The larger gear of a robot's first reduction stage takes its drive from the motor's pinion and turns an intermediate shaft.

Positions count from the shoulder on the shaft, towards the motor.

- Shaft: 20.03 mm seat, with a 6 x 14 mm key that stands 2.5 mm proud.
- Motor pinion: module 1, 12 teeth, shift +0.4, 85 mm from the shaft, toothed from -1 to 21 mm.
- Ratio: as near 13:1 as the centres allow.
- Space ends 18 mm from the shoulder.
- Torque on the shaft: 55 N m lasting, 110 N m for moments, in both directions.
- Speed: up to 270 rpm, reached in 0.1 s.
- Oil bath.

A year's production takes 3,000.

The centre distance settles the teeth: 2 x 85 - 12 = 158, which gives 13.2:1. A shift of -0.4 answers the pinion's and keeps the standard centres. The tips come to 159.2 mm.

Face width follows from contact pressure. At 110 N m the teeth carry 110 / 0.079 = 1,390 N. On 15 mm that gives about 1,370 MPa, below the 1,500 MPa or so that case-hardened steel endures. On 10 mm it would be about 1,680 MPa. So the wheel is 15 mm wide, in 16MnCr5, hobbed and then hardened.

It is a plain disc. At 2.3 kg its inertia is 0.0072 kg m², and starting it in 0.1 s takes 2 N m of the shaft's 55, so lightening holes would gain little.

The 20 mm bore is ground after hardening and pressed on with 0.03 mm. That grip carries the torque, and a broached keyway, 6 mm wide, backs it up.

The part in build123d (millimetres):

```python
"""Main first wheel. The shaft's shoulder, against which it sits, lies at z = 83, and z runs towards the motor."""

import math
from collections import namedtuple
from build123d import *

DRAFT = 1.5


def polar(radius, angle, about=(0, 0)):
    return (about[0] + radius * math.cos(math.radians(angle)), about[1] + radius * math.sin(math.radians(angle)))


def belt_corners(circles, grow=0):
    """For each circle (x, y, r) of an anticlockwise outline: the start, middle and end of its arc. A negative r is a hollow corner."""
    circles = [(x, y, r + grow) for x, y, r in circles]
    outward = [math.degrees(math.atan2(b[1] - a[1], b[0] - a[0]) - math.acos((a[2] - b[2]) / math.dist(a[:2], b[:2]))) for a, b in zip(circles, circles[1:] + circles[:1])]
    sweeps = [(outward[k] - outward[k - 1]) % math.copysign(360, c[2]) for k, c in enumerate(circles)]
    return [[polar(c[2], outward[k - 1] + share * sweeps[k], c[:2]) for share in (0, 0.5, 1)] for k, c in enumerate(circles)]


def belt(circles, grow=0):
    """The outline that a belt takes round these circles."""
    if len(circles) == 1:
        return Wire.make_circle(circles[0][2] + grow, Plane((*circles[0][:2], 0)))
    arcs = belt_corners(circles, grow)
    return Wire([edge for a, b in zip(arcs, arcs[1:] + arcs[:1]) for edge in (Edge.make_three_point_arc(*a), Edge.make_line(a[2], b[0]))])


def slab(circles, z0, z1, edge=0, draft=DRAFT, grow=0, plane=Plane.XY):
    """An outline drawn from z0 to z1 with draft, and its edge at z1 rounded."""
    ends = [plane.offset(z) * belt(circles, grow - abs(z - z0) * math.tan(math.radians(draft))) for z in (z0, z1)]
    solid = Solid.make_loft(ends, ruled=True) if draft else Solid.extrude(Face(ends[0]), plane.z_dir * (z1 - z0))
    if edge:
        solid = solid.fillet(edge, solid.faces().sort_by(Axis(plane.origin, plane.z_dir * (z1 - z0)))[-1].edges())
    return solid


def across(circles, y0, y1, edge=0, draft=DRAFT, grow=0):
    """The same for an outline in x and z, drawn along y."""
    return slab(circles, -y0, -y1, edge, draft, grow, Plane.XZ)


def along(circles, x0, x1, edge=0, draft=DRAFT, grow=0):
    """The same for an outline in y and z, drawn along x."""
    return slab(circles, x0, x1, edge, draft, grow, Plane.YZ)


def slot(a, b, width):
    return [(*a, width / 2), (*b, width / 2)]


Facing = namedtuple("Facing", "outline floor")
Pocket = namedtuple("Pocket", "outline top floor")
Bores = namedtuple("Bores", "points d top floor")  # flat-bottomed, with play
Seats = namedtuple("Seats", "points d top floor")  # fine-bored, with a lead-in
SealSeats = namedtuple("SealSeats", "points d top floor")  # fine-bored at the end of a wider way, from which a ramp leads in
Drilled = namedtuple("Drilled", "points d top depth")
Reamed = namedtuple("Reamed", "points d top depth")
Tapped = namedtuple("Tapped", "points d top depth pitch", defaults=[None])
Spigot = namedtuple("Spigot", "at d outline top floor")  # a face with a round pilot left standing on it
BackFace = namedtuple("BackFace", "at d through floor width", defaults=[8])  # on the far side of a wall, cut through its bore; if narrow, a groove in it
Groove = namedtuple("Groove", "points top")  # each axis has a pair as its zero marks: one blade lies in both
GROOVE_WIDTH, GROOVE_DEPTH = 3, 1.5
COARSE = {3: 0.5, 4: 0.7, 5: 0.8, 6: 1, 8: 1.25, 10: 1.5, 12: 1.75, 16: 2}
DRILL_POINT, LEAD_IN, FACING_HEIGHT, FACING_MARGIN = 140, 0.6, 14, 4
SEAL_WAY, RAMP_ANGLE = 1, 30  # how much wider than its seat the way of a seal is


def in_space(way, point, level):
    a, b = point[:2]
    return Vector({"X": (level, a, b), "Y": (a, level, b), "Z": (a, b, level)}[way[1]])


def outward(way):
    return in_space(way, (0, 0), int(way[0] + "1"))


def seat_on(way, point, level):
    """The place of something that sits on a side, with its z pointing out of the work."""
    return Plane(in_space(way, point, level), in_space(way, (1, 0), 0), outward(way)).location


def spun(profile):
    """A profile of (radius, z) revolved about z."""
    return Solid.revolve(Face(Wire.make_polygon([(r, 0, z) for r, z in profile])), 360, Axis.Z)


def pilot_hole(cut):
    """Diameter and depth of the drill that goes before a tap or a reamer."""
    if isinstance(cut, Tapped):
        pitch = cut.pitch or COARSE[cut.d]
        return cut.d - pitch, cut.depth + 2 * pitch
    return (cut.d - 0.2, cut.depth + 1) if isinstance(cut, Reamed) else (cut.d, cut.depth)


def removed(way, cut):
    """The solids that a feature takes away."""
    out, prism = int(way[0] + "1"), {"X": along, "Y": across, "Z": slab}[way[1]]
    if isinstance(cut, Facing):
        return [prism(cut.outline, cut.floor, cut.floor + out * FACING_HEIGHT, draft=0, grow=FACING_MARGIN)]
    if isinstance(cut, Pocket):
        return [prism(cut.outline, cut.floor, cut.top, draft=0)]
    if isinstance(cut, Groove):
        return [prism(slot(*cut.points, GROOVE_WIDTH), cut.top - out * GROOVE_DEPTH, cut.top + out * GROOVE_WIDTH, draft=0)]
    if isinstance(cut, Spigot):
        return [prism(cut.outline, cut.floor, cut.top, draft=0, grow=FACING_MARGIN).cut(prism([(*cut.at, cut.d / 2)], cut.floor, cut.top, draft=0))]
    if isinstance(cut, BackFace):
        return [prism([(*cut.at, cut.d / 2)], cut.floor, cut.floor - out * cut.width, draft=0)]
    r = cut.d / 2
    if isinstance(cut, (Bores, Seats, SealSeats)):
        mouth = {Bores: [(r, 0)], Seats: [(r, -LEAD_IN), (r + LEAD_IN, 0)], SealSeats: [(r, -SEAL_WAY / 2 / math.tan(math.radians(RAMP_ANGLE))), (r + SEAL_WAY / 2, 0)]}[type(cut)]
        profile = [(0, -abs(cut.top - cut.floor)), (r, -abs(cut.top - cut.floor)), *mouth, (0, 0)]
    else:
        d, depth = pilot_hole(cut)
        widened = [] if isinstance(cut, Drilled) else [(d / 2, -cut.depth), (r, -cut.depth)]
        profile = [(0, -depth - d / 2 / math.tan(math.radians(DRILL_POINT / 2))), (d / 2, -depth), *widened, (r, 0), (0, 0)]
    return [seat_on(way, point, cut.top) * spun(profile) for point in cut.points]


def machine(sides):
    """Cuts the features of each side from the part that is being built."""
    for way, cuts, tilt in sides:
        add([Rot(*tilt).inverse() * solid for cut in cuts for solid in removed(way, cut)], mode=Mode.SUBTRACT, clean=False)


Turned = namedtuple("Turned", "start outside inside chamfer taper", defaults=[(), 0.5, 0])
BORE_CHAMFER = 0.5


def stepped(start, steps, edge, side):
    """The corners (radius, z) of a row of steps, each outer corner chamfered. side: 1 for the outside, -1 for a bore."""
    points, z = [], start
    for k, (d, end) in enumerate(steps):
        before, after = (min(edge, (end - z) / 2, max(math.floor(5 * side * round(d - steps[j][0], 2)) / 20, 0)) if 0 <= j < len(steps) else min(edge, 0.5 + d / 100) for j in (k - 1, k + 1))
        before, after = (c if c > 0.25 and d else 0 for c in (before, after))
        points += [(d / 2 - side * before, z), (d / 2, z + before), (d / 2, end - after), (d / 2 - side * after, end)]
        z = end
    return list(dict.fromkeys(points))


def tapered(shape, corners):
    return [(r - shape.taper / 2 * max(shape.outside[0][1] - z, 0), z) for r, z in corners]


def turn(shape):
    """Revolves a turned piece's half section."""
    bore = shape.inside or [(0, shape.outside[-1][1])]
    with BuildSketch(Plane.XZ) as half:
        Polygon(*tapered(shape, stepped(shape.start, shape.outside, shape.chamfer, 1)), *reversed(stepped(shape.start, bore, BORE_CHAMFER, -1)), align=None)
    revolve(half.sketch, Axis.Z)


class Gear(namedtuple("Gear", "module teeth shift topped", defaults=[0, 0])):
    """topped: so many modules are turned off the tips."""

    @property
    def tip(self):
        return round(self.module * (self.teeth + 2 * (1 + self.shift - self.topped)), 2)

    def centres(self, other):
        return self.module * (self.teeth + other.teeth) / 2

    def half_tooth(self, radius, backlash):
        """Half the angle that a tooth takes at this radius, in degrees."""
        pressure = math.radians(20)
        there = math.acos(min(self.module * self.teeth / 2 * math.cos(pressure) / radius, 1))
        thickness = math.pi / 2 + 2 * self.shift * math.tan(pressure) - backlash / self.module
        return math.degrees(thickness / self.teeth + math.tan(pressure) - pressure - math.tan(there) + there)

    def meshing(self, other, phase, direction):
        """How far this gear is turned to mesh with another, which is turned by phase and sees it in that direction."""
        return direction + 180 - (180 - (direction - phase) * other.teeth) / self.teeth


BACKLASH = 0.04  # off each straight tooth, when hard
Key = namedtuple("Key", "width length sunk proud")  # DIN 6885 A; depths in shaft and hub


def tooth_outline(gear, thinner=BACKLASH):
    """Involute flanks as arcs, with a tooth on +x. The tips stand a little beyond the blank, which sets them."""
    root, top = gear.tip / 2 - (2.25 - gear.topped) * gear.module, gear.tip / 2 + 0.05
    foot = max(root, gear.module * gear.teeth / 2 * math.cos(math.radians(20)))
    radii = [foot + (top - foot) * share for share in ((0, 0.15, 0.35, 0.65, 1) if gear.teeth < 20 else (0, 0.5, 1))]
    sides = [[polar(r, 360 * k / gear.teeth + way * gear.half_tooth(r, thinner)) for r in (root, *radii)] for k in range(gear.teeth) for way in (-1, 1)]
    flanks = [Edge.make_three_point_arc(*side[i:i + 3]) for side in sides for i in range(1, len(radii), 2)]
    feet = [Edge.make_line(*side[:2]) for side in sides if foot > root]
    lands = [Edge.make_line(sides[k - 1][-(k % 2)], side[-(k % 2)]) for k, side in enumerate(sides)]
    return Face(Wire([*flanks, *feet, *lands]))


def toothed(shape):
    """From where to where the largest step runs."""
    k = shape.outside.index(max(shape.outside))
    return shape.outside[k - 1][1] if k else shape.start, shape.outside[k][1]


Motor = namedtuple("Motor", "square corner length spigot circle screw stub stub_length bore bore_depth watts torque amps brake_amps grams")
MAIN_MOTOR = Motor(90, 116, 165, 80, 100, 8, 19, 22, 10, 22, 1200, 4.2, 4.5, 0.5, 4700)
MAIN_BEARING = (90, 125, 23)
NEEDLE = {"HK0808": (8, 12, 8), "HK1010": (10, 14, 10), "HK1210": (12, 16, 10), "HK1412": (14, 20, 12), "HK1512": (15, 21, 12)}
ROLLER = {"NU204": (20, 47, 14), "NU203": (17, 40, 12)}
SLIDING = NEEDLE | ROLLER  # they let a turning shaft move along its axis
MAIN_SEAL = (90, 110, 12)
Drive = namedtuple("Drive", "name motor motor_pinion first pinion wheel key seam front_bearing cone tail_bearing tail seal shaft spring "
                            "teeth_from first_from first_to floor motor_face flange_to wheel_shim wheel_from wheel_to bolts wheel_bolts")
Shaft = namedtuple("Shaft", "bearings start shoulder end")
Spring = namedtuple("Spring", "outside wire coils free fitted plunger")
Bolts = namedtuple("Bolts", "places circle screw dowel dowels", defaults=[2])
MAIN = Drive("Main", MAIN_MOTOR, Gear(1, 12, 0.4), Gear(1, 158, -0.4), Gear(2, 12, 0.4, 0.15), Gear(2, 120, -0.4), Key(6, 14, 3.5, 2.8),
             seam=43, front_bearing=MAIN_BEARING, cone=42, tail_bearing=MAIN_BEARING, tail=102, seal=MAIN_SEAL,
             shaft=Shaft(("NU204", "NU203"), 28, 104, 116), spring=Spring(8, 1.1, 12, 36.5, 20, 16),
             teeth_from=42, first_from=83, first_to=98, floor=104, motor_face=126, flange_to=56, wheel_shim=2, wheel_from=46, wheel_to=79,
             bolts=Bolts(10, 70, 10, 8), wheel_bolts=Bolts(10, 120, 8, 8, 1))


def first_bore(drive):
    return SLIDING[drive.shaft.bearings[0]][0]


def first_wheel_shape(drive):
    return Turned(drive.first_from, [(drive.first.tip, drive.first_to)], [(first_bore(drive), drive.first_to)], 0)


shape = first_wheel_shape(MAIN)
gear = MAIN.first
sides = ()
key = MAIN.key
wedge = None

with BuildPart() as piece:
    turn(shape)
    machine(sides)
    if key:
        with BuildSketch(Plane.XY.offset(shape.start)):
            Rectangle(shape.inside[0][0] / 2 + key.proud, key.width, align=(Align.MIN, Align.CENTER))
        extrude(amount=shape.outside[-1][1] - shape.start, mode=Mode.SUBTRACT)
    if wedge:
        (low, high), thick = (z + beyond for z, beyond in zip(toothed(shape), (-1, 1))), wedge.thickest
        sections = [Pos(0, 0, z) * tooth_outline(gear, wedge.thinner(thick - wedge.way * abs(z - thick))).outer_wire() for z in (low, thick, high)]
        add(slab([(0, 0, gear.tip)], low, high, draft=0) - Solid.make_loft(sections, ruled=True), mode=Mode.SUBTRACT, clean=False)
    elif gear:
        extrude(Pos(0, 0, shape.start - 1) * tooth_outline(gear), shape.outside[-1][1] - shape.start + 2, dir=(0, 0, 1), mode=Mode.INTERSECT, clean=False)

result = piece.part
```
